The taping machine's deck, aluminium 20 mm thick, is held by eight upright M8 x 25 bolts to a welded frame of 40 x 40 x 2.5 steel tube. Each bolt needs a thread beside a top rail, 480 a year in all. Measured from the rail's inner face and top, the bolt's axis is 20 mm out and its tip 14 mm down. The rail's edges are rounded to 4 mm. At the cabinet's corners a post stands 25 mm to one side of the axis. The deck must lie flat on the rail and on this piece alike, and it is earthed through the joint. The frame is powder-coated whole and stands indoors. The turret's lift, which hangs under the deck, can jerk with 2,100 N; let a single bolt take all of it.

The bolt needs a deep thread level with the rail's top, which a 2.5 mm tube wall can't give. I saw the pad from 40 x 12 flat bar in S235, which welds readily to the frame.

Cut 40 long, it has its hole in the middle, 20 mm from the rail, and stays 5 mm clear of the corner post. The 12 mm thickness gives M8 one and a half diameters of thread. The hole goes right through, so the bolt's last 2 mm come out below and it can't bottom.

The jerk bends the pad most where it meets the rail: 2,100 N x 20 mm / (40 x 12² / 6 mm³) = 44 N/mm², against a yield of 235. The rail's rounded edge leaves a groove along the pad's top, where a weld can lie below the deck's seat. That weld alone would tear when the bolt pulls upward, as the pad's lower edge then opens, so a 4 mm fillet at least 20 mm long joins that edge to the rail too. With 10 mm between the two welds, the fillet takes 2,100 N x 20 mm / 10 mm = 4,200 N outward and at most 2,100 N upward, together 4,700 N / (20 x 2.8 mm²) = 84 N/mm², well under the yield. The pad's top and the frame's top are both masked during coating, so the deck lies level on bare steel and is earthed through it.

CAD program (FreeCAD, mm):

```python
"""Deck pad. The origin lies on the bolt's axis, 20 mm from the rail's inner face and level with the rail's top."""

import FreeCAD as App
import Part
from FreeCAD import Vector

DOWN = Vector(0, 0, -1)

PAD = 40
PAD_T = 12


def make_deck_pad():
    pad = Part.makeBox(PAD, PAD, PAD_T, Vector(-PAD / 2, -PAD / 2, -PAD_T))
    bore = Part.makeCylinder(8 / 2, PAD_T, Vector(0, 0, 0), DOWN)
    return pad.cut(bore)


result = make_deck_pad()
Part.show(result)
```
